The turning head of a 1 m tall robot, 2.9 kg, stands on this deck. Weight up here makes the robot easier to tip, so it should be light.

Datum: the head's axis; x backward, y right (mm).
- Four posts below, 12.7 square, at (±100, ±138.35), M5 in their ends.
- Turntable on top, 140 outside, bore 89: its fixed ring has four M4 threads on a circle of 102, at 45°, and must be centred.
- The head's cables pass through the middle, 65 mm free at least.
- Pan gearmotor from below at (84.2, 0): boss 7, M3 screws 17 apart along y.
- Light gate at (−112, 0): M3 screws 19 apart along x, and between them an opening of 7.5 x 13 for its lead's plug to pass through.
- The head must stop just past 90° either side of straight ahead (−x), by a 4 mm wide rib at radius 140. Peak torque 4 N m.
- 2,000 a year.

The deck spans the posts with the head's weight in the middle, and nothing has to hang from its edges. So it can stay flat: one laser cut, no bends, and a true seat for the turntable.

Without flanges, stiffness comes from thickness. Aluminium 3.42 mm thick is nearly four times as stiff in bending as 1.5 mm steel (70 × 3.42³ against 210 × 1.52³), and weighs a quarter less.

Screws in clearance holes wouldn't centre the turntable well enough for a gear mesh. Three self-clinching pins stand just inside its bore and do that; the four screws only clamp. The cable hole is 70 mm, which leaves metal round the pins.

Two larger pins at radius 140 stop the head. They stand at 93°, because half the rib and half a pin take up about 2°. At 4 N m each sees 4 / 0.14 = 29 N. The long edges bow out, because the light gate's outer screw lies at x −121.5. 5052 needs no coating indoors.

The model, in FreeCAD:

```python
"""Top deck."""

import math
import FreeCAD as App
import Part
from FreeCAD import Vector


def symmetric(*right):
    return [*right, *[(-u, z, r) for u, z, r in reversed(right)]]


def pairs(*right):
    return [(side * u, z) for u, z in right for side in (-1, 1)]


SMALL, MEDIUM, LARGE = 2.2, 2.9, 3.5
CLEAR = {SMALL: 2.5, MEDIUM: 3.2, 3: 3.4, LARGE: 3.9, 4: 4.5, 5: 5.5}
CLINCH_HOLE, STANDOFF_HOLE = {3: 4.2, 4: 5.4, 5: 6.4}, {3: 4.2, 4: 7.1}  # self-clinching nuts and standoffs
THICK = 2.66
PLATE = 3.42
BASE_Z = 63
FLOOR = BASE_Z + THICK
POST = 12.7
POST_LONG = 670
POST_X = 100
DECK_HALF = 132
POST_Y = DECK_HALF + POST / 2
POSTS = pairs((POST_X, -POST_Y), (POST_X, POST_Y))
TOP_DECK = FLOOR + POST_LONG + PLATE
GATE_OPENING = (13, 7.5, 1.5)
PINION_TEETH = 18
PAN_TEETH = 150
MESH_PLAY = 0.2  # added to each centre distance, for the scatter of sheet and mouldings
GEARMOTOR_PITCH = 17
GEARMOTOR_BOSS = 7
GATE_PITCH = 19
TURNTABLE_BORE = 89
TURNTABLE_PCD = (102, 128)
NECK_BORE = 70  # in the top deck
PAN_FLAG_R = 112
PAN_STOP_R = 140
PAN = 90


def polar(r, degrees):
    return r * math.cos(math.radians(degrees)), r * math.sin(math.radians(degrees))


def outline(corners):
    """The face inside an outline of rounded corners, at the underside of the deck."""
    level = TOP_DECK - PLATE
    arcs = []
    for before, (x, y, r), after in zip([corners[-1], *corners], corners, [*corners[1:], corners[0]]):
        point = Vector(x, y, level)
        come = (point - Vector(before[0], before[1], level)).normalize()
        go = (Vector(after[0], after[1], level) - point).normalize()
        turn = come.getAngle(go)
        reach = r * math.tan(turn / 2)
        inward = (go - come).normalize()
        middle = point + inward * (r / math.cos(turn / 2) - r)
        arcs.append((point - come * reach, middle, point + go * reach))
    edges = []
    for a, b in zip(arcs, [*arcs[1:], arcs[0]]):
        edges += [Part.Arc(*a).toShape(), Part.LineSegment(a[2], b[0]).toShape()]
    return Part.Face(Part.Wire(edges))


PAN_MOTOR = ((PAN_TEETH + PINION_TEETH) / 2 + MESH_PLAY, 0)
PAN_STOPS = [polar(PAN_STOP_R, 180 + s * (PAN + 3)) for s in (-1, 1)]
TURNTABLE_SCREWS = [[polar(pcd / 2, 45 + 90 * k) for k in range(4)] for pcd in TURNTABLE_PCD]  # fixed ring, turning ring
TURNTABLE_PINS = [polar((TURNTABLE_BORE - STANDOFF_HOLE[3]) / 2 - 0.05, 120 * k) for k in range(3)]  # they centre the fixed ring by its bore


def holes(*patterns):
    """Cylinders for round holes through the deck; a pattern is (diameter, places)."""
    return [Part.makeCylinder(d / 2, PLATE + 2, Vector(x, y, TOP_DECK - PLATE - 1)) for d, places in patterns for x, y in places]


def gearmotor_holes(x, y):
    return (GEARMOTOR_BOSS + 0.1, [(x, y)]), (CLEAR[3], [(x, y + s * GEARMOTOR_PITCH / 2) for s in (-1, 1)])


deck = outline(symmetric((POST_X + 12, -POST_Y - 12, 12), (135, 0, 200), (POST_X + 12, POST_Y + 12, 12))).extrude(Vector(0, 0, PLATE))

cuts = holes((NECK_BORE, [(0, 0)]), (CLEAR[5], POSTS), (CLEAR[4], TURNTABLE_SCREWS[0]), (STANDOFF_HOLE[3], TURNTABLE_PINS), (STANDOFF_HOLE[4], PAN_STOPS))

# the gate's opening lies with its long side along y
long, wide, r = GATE_OPENING
gate = outline([(-PAN_FLAG_R + i * wide / 2, j * long / 2, r) for i, j in ((-1, -1), (1, -1), (1, 1), (-1, 1))])
cuts.append(gate.extrude(Vector(0, 0, PLATE)))

cuts += holes((CLINCH_HOLE[3], [(-PAN_FLAG_R + s * GATE_PITCH / 2, 0) for s in (-1, 1)]), *gearmotor_holes(*PAN_MOTOR))

result = deck.cut(cuts)
Part.show(result)
```
